- Encloses the top and both sides of a benchtop centrifuge, at most 360 wide; wiped with detergent.
- Datum: rotor's axis and bench; x right, y rearward, z up, mm.
- Floor, z 12: M4 from below at x/y ±145/−55, 160, 370; earth stud 145/185.
- Chassis, top z 212.5: M4 at ±117/−105, ±120/126.5.
- Chamber gasket: grips a Ø214 edge.
- Rising through the top: lid strikers, 3 x 29, ±135/−120; hinge arms, 3 x 21, ±133.5/133.5; spring legs, Ø2.7, ±110/143.9, pushing 80 N sideways.
- Rear cover: Ø6 studs with Ø10 heads slide forward to ±75/176; screws ±75/386. Air passes up into it.
- Front cover meets it at y −158; rear panel's tabs, 20 wide, at ±110/395.8.
- Right: mains inlet, 58 x 27, y/z 94/48; air intake.
- Left: Ø10 plug, −85/100; a fan of Ø114 bore blows out at 286/107.
- 2,000 yearly.

Top and sides are folded from one sheet, so there is no seam along the upper edges for wet wiping to enter. It is 1.5 mm DC01, laser-cut, bent and powder-coated, 310 mm wide and 558 mm long. The sides turn in 16 mm at the bottom and take the floor's screws in pressed-in nuts.

The openings in the top follow the lid's parts. Strikers get 5.5 x 37 mm slots, with 1.25 mm on either face. Each spring leg has a close Ø3.1 hole, and bears on its edge with 80 / (2.7 x 1.5) = 20 MPa.

Behind the hinge, a 270 x 180 mm opening passes air into the rear cover. Two 6.4 mm slots run forward from it, so the cover's stud heads drop through the opening and then slide home.

At the fan, 42 slots of 4.5 x 56 mm let the air out; whether they choke the fan is to be tested. They are too narrow for a finger.

The model, in CadQuery:

```python
"""Housing."""

import cadquery as cq

HALF, SEAM, BACK, DECK = 155, -158, 400, 214
SKIN = 1.5
PLATE = 2
FLOOR = 12
VENT_W, VENT_PITCH, VENT_H, VENT_COUNT = 4.5, 8, 56, 21
VENT_Y, VENT_ROWS, FRONT_VENT_Y = 284, (174, 102), -120.5
DECK_SCREWS = [(s * x, y) for x, y in ((117, -105), (120, 126.5)) for s in (-1, 1)]
HOUSING_SCREWS = [(s * 145, y) for y in (-55, 160, 370) for s in (-1, 1)]
COVER_SCREWS = [(s * 75, y) for y in (176, 386) for s in (-1, 1)]
PANEL_Y = 395
PANEL_TAB_X = 110
INLET_Y, INLET_Z, INLET_CUT = 94, 48, (58, 27)
STUD_D = 6
CHEEK_X = 130
CHEEK_OUT = CHEEK_X + PLATE
CLINCH = {4: (5.4, 7.9), 5: (6.4, 8.7)}  # clinch nuts by thread: hole, body
HINGE_Y = 137
ARM_T = 3
ARM_SCREWS = [(133.5, 196), (133.5, 156)]
ARM_X = CHEEK_OUT + ARM_T / 2
SPRING_X = 110
SPRING_WIRE = 2.7
SPRING_R = 7
LOCK_X = 135
LOCK_Y = -120
LOCK_T = 3
PULL = (-85, 100)  # in the left wall: the cord that frees the lid without power
OPENING_R = 107
HOUSING_EARTH = (145, 185)


def level(z):
    return cq.Workplane("XY", origin=(0, 0, z))


def side(x, y=0, z=0):
    return cq.Workplane("YZ", origin=(x, y, z))


def pair(x, y):
    """The same point on the right and on the left."""
    return [(-x, y), (x, y)]


bottom, r = HALF - 16, 2 * SKIN

# the bent sheet: a tube, open along the bottom
section = cq.Workplane("XZ", origin=(0, BACK, (FLOOR + DECK) / 2))
inside = (
    section.rect(2 * (HALF - SKIN), DECK - FLOOR - 2 * SKIN)
    .extrude(BACK - SEAM)
    .edges("|Y")
    .fillet(r - SKIN)
)
housing = (
    section.rect(2 * HALF, DECK - FLOOR)
    .extrude(BACK - SEAM)
    .edges("|Y")
    .fillet(r)
    .cut(inside)
    .cut(level(FLOOR).center(0, (SEAM + BACK) / 2).rect(2 * bottom, BACK - SEAM).extrude(SKIN))
)

# the bottom flanges stop short of lock and back panel
housing = (
    housing.cut(level(FLOOR).pushPoints([(0, SEAM), (0, BACK + 71)]).rect(2 * HALF, 166).extrude(r))
    .cut(level(FLOOR).pushPoints(HOUSING_SCREWS).circle(CLINCH[4][0] / 2).extrude(SKIN))
    .cut(level(FLOOR).pushPoints([HOUSING_EARTH]).circle(4 / 2).extrude(SKIN))
)

deck = level(DECK - SKIN)
lock_slots = (
    deck.pushPoints(pair(LOCK_X, LOCK_Y))
    .rect(LOCK_T + 2.5, 37)
    .extrude(SKIN)
    .edges("|Z")
    .fillet(1)
)
arm_slots = deck.pushPoints(pair(ARM_X, ARM_SCREWS[0][0])).rect(ARM_T + 0.8, 22.5).extrude(SKIN)
spring_holes = (
    deck.pushPoints(pair(SPRING_X, HINGE_Y + SPRING_R - 0.15))
    .circle(SPRING_WIRE / 2 + 0.2)
    .extrude(SKIN)
)
tab_slots = (
    deck.pushPoints(pair(PANEL_TAB_X, PANEL_Y + SKIN / 2))
    .rect(20.6, SKIN + 0.5)
    .extrude(SKIN)
)
screw_holes = deck.pushPoints(DECK_SCREWS + COVER_SCREWS[2:]).circle(2.25).extrude(SKIN)
# the rear cover's studs slide in
stud_slots = (
    deck.pushPoints([(x, y + 10) for x, y in COVER_SCREWS[:2]])
    .slot2D(20 + STUD_D + 0.4, STUD_D + 0.4, 90)
    .extrude(SKIN)
)
# air passes up into the rear cover
air_opening = (
    deck.center(0, VENT_Y - 3)
    .rect(270, 180)
    .extrude(SKIN)
    .edges("|Z")
    .fillet(10)
)
housing = (
    housing.cut(deck.circle(OPENING_R).extrude(SKIN))
    .cut(lock_slots)
    .cut(arm_slots)
    .cut(spring_holes)
    .cut(tab_slots)
    .cut(screw_holes)
    .cut(stud_slots)
    .cut(air_opening)
)

vents = [(VENT_Y, z, VENT_COUNT) for z in VENT_ROWS] + [(FRONT_VENT_Y, VENT_ROWS[0], 6)]
for y, z, count in vents:
    housing = housing.cut(
        side(0, y, z)
        .rarray(VENT_PITCH, 1, count, 1)
        .slot2D(VENT_H, VENT_W, 90)
        .extrude(HALF, both=True)
    )

housing = housing.cut(
    side(HALF, INLET_Y, INLET_Z).rect(INLET_CUT[0] + 0.3, INLET_CUT[1] + 0.3).extrude(-SKIN)
).cut(side(-HALF, *PULL).circle(10 / 2).extrude(SKIN))

result = housing
```
